Bearing cup between a 20 mm steel ball and the aluminium socket of a robot's forearm. Positions run from the ball's centre, away from its stud.

- Socket: 23 mm bore from −1 to 9, then a lip with a 15 mm hole, which ends at 11.
- The ball has a flat end at 9, and its stud's neck is 9 mm thick.
- The rod pulls across the cup with 650 N in lasting duty and 860 N in a hard stop. A spring holds the cup on with about 110 N.
- The rod skews up to 38° each way, and its load must not push the cup off the ball.
- No grease, no seals, dry air.
- A worn cup must come out without harm to the socket.
- 1800 a year.

Running dry on steel calls for a plastic with low friction that holds its size: acetal. It is turned from rod, which gives the close seat without a mould.

The seat is a sphere of 20.14 mm. The outside is 23.08, so the press closes the seat and leaves about 0.06 mm of play. The cup reaches 1 mm past the ball's centre, and that last stretch is a cylinder. A rod's sideways pull therefore meets a square wall and finds no ramp to climb. The wall is about 1.5 mm thick there and is backed by the socket. I estimate 45 MPa of peak pressure at 860 N, to be tested.

Behind the seat an 11.8 mm relief, with its floor at 10.2, keeps the cup's back off the ball. The ball's flat stays within the relief up to about 10° of skew. Beyond that its rim runs over the seat, so the rim must be rounded to about 0.5 mm and polished, or it will scrape the acetal. The closed back is a 14.8 mm boss, which stands 1 mm out of the socket's lip, so a worn cup can be pushed out by it.

The part in build123d (millimetres):

```python
"""Liner."""

import math
from build123d import *

BOND = 0.2  # off the back's diameter, to pass the lip's hole freely; the cup is pressed in, not bonded
LEAD_IN = 0.5
BALL_D = 20
LINER_D, LINER_FROM, LINER_TO, BALL_PLAY, LINER_PRESS = 23, -1, 9, 0.14, 0.08  # pressed in, the liner keeps 0.06 of its play
LINER_RELIEF, LINER_FLOOR, LINER_BACK, LINER_LEAD_IN = 11.8, 10.2, 12, 0.3  # its closed back stands through the socket's lip, to be pushed out by
LIP_HOLE = 15
BOTTOM = (Align.CENTER, Align.CENTER, Align.MIN)
SEAT_R = (BALL_D + BALL_PLAY) / 2
SEAT_END = (LINER_RELIEF / 2, math.sqrt(SEAT_R**2 - LINER_RELIEF**2 / 4))

with BuildPart() as liner:
    with Locations((0, 0, LINER_FROM)):
        Cylinder((LINER_D + LINER_PRESS) / 2, LINER_TO - LINER_FROM, align=BOTTOM)
    chamfer(liner.edges().sort_by(Axis.Z)[-1], LEAD_IN)
    with Locations((0, 0, LINER_TO)):
        Cylinder((LIP_HOLE - BOND) / 2, LINER_BACK - LINER_TO, align=BOTTOM)
    chamfer(liner.edges().sort_by(Axis.Z)[-1], LEAD_IN)
    with BuildSketch(Plane.XZ):
        with BuildLine():
            Polyline(SEAT_END, (LINER_RELIEF / 2, LINER_FLOOR), (0, LINER_FLOOR), (0, LINER_FROM), (SEAT_R + LINER_LEAD_IN, LINER_FROM),
                     (SEAT_R, LINER_FROM + LINER_LEAD_IN), (SEAT_R, 0))
            RadiusArc((SEAT_R, 0), SEAT_END, -SEAT_R)
        make_face()
    revolve(axis=Axis.Z, mode=Mode.SUBTRACT)

result = liner.part
```
